This is the lower body of a lidded bench rack for 25 pipette tips. It carries the deck from which the tips hang and shields their ends. Heights are from the underside of the deck's flange; plan sizes are about its centre.

- Flange: 159 x 128 mm, resting on this part. Leave at least 1.5 mm of it overhanging for a thumb.
- Deck skirt: 151.6 x 120.6 mm, 6 mm deep.
- Deck rib grid: within 145 x 114 mm, 11 mm deep.
- Two barbs at each end, 40 mm either side of the centreline, 6 mm long. Crests are 76.8 mm from centre, 2.15 to 2.45 mm down; ramps are 55° above and 35° below, from upright. They must snap in and pull out by hand.
- Tip ends: 132 mm down, sinking 0.8 mm under load; they touch nothing.
- Load: 111 N down, briefly, plus a hand's grip.
- Sterilised by radiation; wiped with 70% ethanol; steamed at 121 °C.
- 100,000 a year, cheap and light.

The part is a deep, light box that must be stiff downwards yet let its end walls spring 0.8 mm for the barbs. Injection-moulded PP gives that and takes steam and ethanol. It must be a radiation-stable grade, as radiation makes plain PP brittle.

The rim measures 155 x 124 mm, leaving 2 mm of flange for the thumb. Inside it is 152 x 121 mm, 0.2 mm clear of the skirt a side, with a chamfered entry. Walls are 1.5 mm thick. Flutes stiffen them, growing deeper toward the foot so that the part leaves its cavity. They end 8 mm under the rim, which keeps their inner bulges below the skirt.

At 137 mm high, with the floor's top 2.1 mm above the bench, 2.9 mm remains under the tips, or 2.1 mm under load. A 0.6 mm standing rim keeps the gate mark off the bench.

Four slots, 7.5 x 2.3 mm, start 1.5 mm below the rim. The barb's upper ramp meets their top edge after about 0.1 mm of lift. Slides form them.

The model, in build123d:

```python
"""Base. Z = 0 is the bench; the underside of the deck's flange, the brief's datum, is at Z = 137."""

from build123d import *

CORNER_R, INNER_R = 2.2, 0.5
PIP_D, PIP_H = 3, 0.2  # gate mark under the floor
BASE_L, BASE_W, BASE_H = 155, 124, 137  # at its rim
BASE_WALL = 1.5  # walls and closed floor
BASE_DRAFT = 0.6
FOOT_H = 0.6  # standing rim, which keeps floor and gate mark off the bench
BASE_LEAD = 0.5  # chamfer inside the rim
FLUTES_LONG, FLUTES_SHORT, FLUTE_PITCH = 9, 7, 16.2
FLUTE_H, FLUTE_R_FOOT, FLUTE_R_TOP = 129, 10, 7.8
FLUTE_OFFSET = 6  # from the rim's face out to a flute's axis
BARB_PITCH = 80
BARB_LEAD = 35
SLOT_L, SLOT_DROP, SLOT_H = 7.5, 1.5, 2.3  # close under the flange
UP = (Align.CENTER, Align.CENTER, Align.MIN)
DOWN = (Align.CENTER, Align.CENTER, Align.MAX)


def spaced(count, pitch):
    return [(i - (count - 1) / 2) * pitch for i in range(count)]


def fluted_block(inset, bottom):
    """The base's outside or, inset by its wall, the room in it."""
    flutes = [(x, y) for x in spaced(FLUTES_LONG, FLUTE_PITCH) for y in spaced(2, BASE_W + 2 * FLUTE_OFFSET)]
    flutes += [(x, y) for y in spaced(FLUTES_SHORT, FLUTE_PITCH) for x in spaced(2, BASE_L + 2 * FLUTE_OFFSET)]
    with BuildPart(mode=Mode.PRIVATE) as block:
        with BuildSketch(Plane.XY.offset(BASE_H)):
            Rectangle(BASE_L - 2 * inset, BASE_W - 2 * inset)
        extrude(amount=bottom - BASE_H, taper=BASE_DRAFT)
        fillet(block.edges().group_by(Axis.Z)[1], CORNER_R - inset)
        with Locations(*flutes):
            Cone(FLUTE_R_FOOT + inset, FLUTE_R_TOP + inset, FLUTE_H + inset, align=UP, mode=Mode.SUBTRACT)
    return block.part


with BuildPart() as base:
    add(fluted_block(0, 0))
    add(fluted_block(BASE_WALL, FOOT_H + BASE_WALL), mode=Mode.SUBTRACT)
    # The walls go on under the floor as a standing rim
    floor = base.faces().filter_by(Plane.XY).sort_by(Axis.Z)[1]
    recess = Pos(0, 0, -BASE_WALL) * floor
    fillet(floor.edges(), INNER_R)
    extrude(recess, FOOT_H, dir=(0, 0, -1), mode=Mode.SUBTRACT)
    with Locations((0, 0, FOOT_H)):
        Cylinder(PIP_D / 2, PIP_H, align=DOWN)
    # Lead-in and slots for the deck
    land = BASE_WALL - BASE_LEAD
    with BuildSketch(Plane.XY.offset(BASE_H)):
        RectangleRounded(BASE_L - 2 * land, BASE_W - 2 * land, CORNER_R - land)
    extrude(amount=-2 * BASE_LEAD, taper=BARB_LEAD, mode=Mode.SUBTRACT)
    with Locations((0, 0, BASE_H - SLOT_DROP)), GridLocations(0, BARB_PITCH, 1, 2):
        Box(BASE_L, SLOT_L, SLOT_H, align=DOWN, mode=Mode.SUBTRACT)

result = base.part
```
